Please design the clockwise propeller, seen from above, for a pocket quadcopter. Heights are from the top of the rotor shaft.

The shaft ends in a hexagon 1.65 mm across flats and 2.4 mm long; below that it is round, 1.96 mm. Its top is tapped M1, 2.1 mm deep, for a screw of 2.5 mm with a head 2.0 × 0.7 mm. The gear pod's top is 3.8 mm below the datum. At the blades' height the nearest corner of the body is 35 mm from the axis, and the folded propeller lies under a roof 6 mm above the datum, falling to 3 mm at one blade's tip.

Each propeller should lift 32 g at 17,800 rpm on 1.9 mN·m, with peaks of 2.1. It will hit fingers and furniture, and the user must be able to change it. Free edges can be moulded down to 0.5 mm. The yearly number is 400,000.

PP is the choice because a blade that strikes a finger should bend and spring back. It moulds in one piece with the hub.

Two blades reach a radius of 32 mm, 3 mm short of the body's corner. Seen from above, the chord narrows from 9.1 mm near the root to 5.3 at the tip, and its angle falls from 24° to 14° as the speed rises outward. The section is a cambered aerofoil, 0.9 to 0.8 mm thick, with a 0.5 mm trailing edge for the mould. The leading edge is blunt for the same reason: its nose starts at 0.6 of the section's thickness, which leaves about 0.52 mm toward the tip. Starting at 0.4 would leave only about 0.46 mm there, 0.04 mm less than can be moulded. Lift is to be confirmed on a thrust stand.

At full speed each blade, about 0.16 g, pulls with 9 N. On some 5 mm² beside the hub that is about 2 MPa, far below what PP bears.

The hub is 4 mm across and ends 0.5 mm above the pod. A hexagonal socket with 0.04 mm of play takes the torque, so the screw only holds the propeller down, on a 0.8 mm web. That leaves 1.7 mm of thread in the shaft.

CAD program (CadQuery, mm):

```python
"""Propeller A. Turns clockwise, seen from above. z = 0 is 9.4 mm below the top of the rotor shaft."""

import math
import cadquery as cq

DRAFT = 0.6
SHAFT_D = 1.96
SHAFT_Z = (-5.4, 9.4)
HEX = 1.65
HEX_Z = 7
HUB_PLAY = 0.04
PROP_SCREW_D = 1
PROP_R, HUB_D, HUB_Z, HUB_WEB, HUB_BORE = 32, 4.0, (6.1, 11.2), 0.8, 2.3
BLADE_Z, BLADE_RISE, BLADE_CAMBER, BLADE_BLEND = 9.5, 0.3, 0.03, 2.5
BLADE_X, BLADE_SLOPE, BLADE_T, LEADING_Y, TRAILING_Y = (6.8, PROP_R), (0.34, 0.25), (0.9, 0.8), (2.85, 2.6), (-6.5, -2.7)
# Share of the chord from the leading edge, and of the greatest thickness. Both edges keep at least 0.5 for the mould
AEROFOIL = [(0, 0.6), (0.05, 0.76), (0.15, 0.95), (0.3, 1), (0.5, 1), (0.7, 0.95), (0.85, 0.86), (0.95, 0.73), (1, 0.63)]
BLADE = [(2.6, -2.9, 1.5), (BLADE_X[0], TRAILING_Y[0], 4), (PROP_R, TRAILING_Y[1], 0.7), (PROP_R, LEADING_Y[1], 0.9)]


def tan(degrees):
    return math.tan(math.radians(degrees))


def between(ends, share):
    return ends[0] + (ends[1] - ends[0]) * share


def pillar(d, z0, z1, draft=DRAFT):
    """A round boss or core pin, d across at z1, that widens toward its root at z0."""
    way = 1 if z1 > z0 else -1
    height = abs(z1 - z0)
    return cq.Workplane(obj=cq.Solid.makeCone(d / 2 + height * tan(draft), d / 2, height, cq.Vector(0, 0, z0), cq.Vector(0, 0, way)))


def bore(d, z0, z1, lead=0.0):
    """A straight hole from z0 to z1, with a lead-in at z0."""
    way = 1 if z1 > z0 else -1
    hole = cq.Workplane("XY", origin=(0, 0, z0)).circle(d / 2).extrude(z1 - z0)
    if lead:
        hole = hole.union(cq.Workplane(obj=cq.Solid.makeCone(d / 2 + lead, d / 2, lead, cq.Vector(0, 0, z0), cq.Vector(0, 0, way))))
    return hole


def along_blade(ends, x):
    return between(ends, (abs(x) - BLADE_X[0]) / (BLADE_X[1] - BLADE_X[0]))


def camber_point(hand, x, y, above=0.0):
    """A point on the twisted and cambered middle surface of both blades, or so far above it."""
    slope = hand * along_blade(BLADE_SLOPE, x) * math.tanh(x / BLADE_BLEND)
    middle = BLADE_Z + BLADE_RISE * abs(x) / PROP_R + slope * y - BLADE_CAMBER * y * y
    return cq.Vector(x, y, middle + above * math.hypot(1, slope - 2 * BLADE_CAMBER * y))


def blade_section(hand, x):
    """The aerofoil at x, a little longer than the chord. Across the hub, one blade's blends into the other's."""
    share = (1 + hand * math.tanh(x / BLADE_BLEND)) / 2
    leading, trailing = along_blade(LEADING_Y, x) + 0.08, along_blade(TRAILING_Y, x) - 0.08
    edges = between((-trailing, leading), share), between((-leading, trailing), share)
    spots = [(between(edges, u), along_blade(BLADE_T, x) * between((mirrored, own), share)) for (u, own), (_, mirrored) in zip(AEROFOIL, AEROFOIL[::-1])]
    upper, lower = ([camber_point(hand, x, y, side * t / 2) for y, t in spots] for side in (1, -1))
    steps = [float(i) for i in range(len(spots))]
    return cq.Wire.assembleEdges([
        cq.Edge.makeSpline(upper, parameters=steps), cq.Edge.makeLine(upper[-1], lower[-1]),
        cq.Edge.makeSpline(lower[::-1], parameters=steps), cq.Edge.makeLine(lower[0], upper[0]),
    ])


def propeller(hand):
    """It slips over the shaft's hexagon, and the screw holds it down."""
    corners = [(x, hand * y, r) for x, y, r in BLADE]
    corners += [(-x, -y, r) for x, y, r in corners]
    prop = cq.Workplane("XY").polyline([(x, y) for x, y, _ in corners]).close().extrude(20)
    for x, y, r in corners:
        prop = prop.edges(cq.selectors.NearestToPointSelector((x, y, 10))).fillet(r)
    blades = cq.Solid.makeLoft([blade_section(hand, (PROP_R + 1) * k / 20) for k in range(-20, 21)])
    prop = prop.intersect(cq.Workplane(obj=blades))
    for z in HUB_Z:
        prop = prop.union(pillar(HUB_D - 0.1, BLADE_Z, z))
    hexagon = (
        cq.Workplane("XY", origin=(0, 0, HUB_Z[0]))
        .polygon(6, (HEX + HUB_PLAY) / math.cos(math.radians(30)))
        .extrude(SHAFT_Z[1] - HUB_Z[0])
    )
    return (
        prop.cut(hexagon)
        .cut(bore(SHAFT_D + HUB_PLAY, HUB_Z[0], HEX_Z + 0.1, 0.2))
        .cut(bore(PROP_SCREW_D + 0.1, 0, 12))
        .cut(bore(HUB_BORE, HUB_Z[1], SHAFT_Z[1] + HUB_WEB))
    )


result = propeller(-1)
```
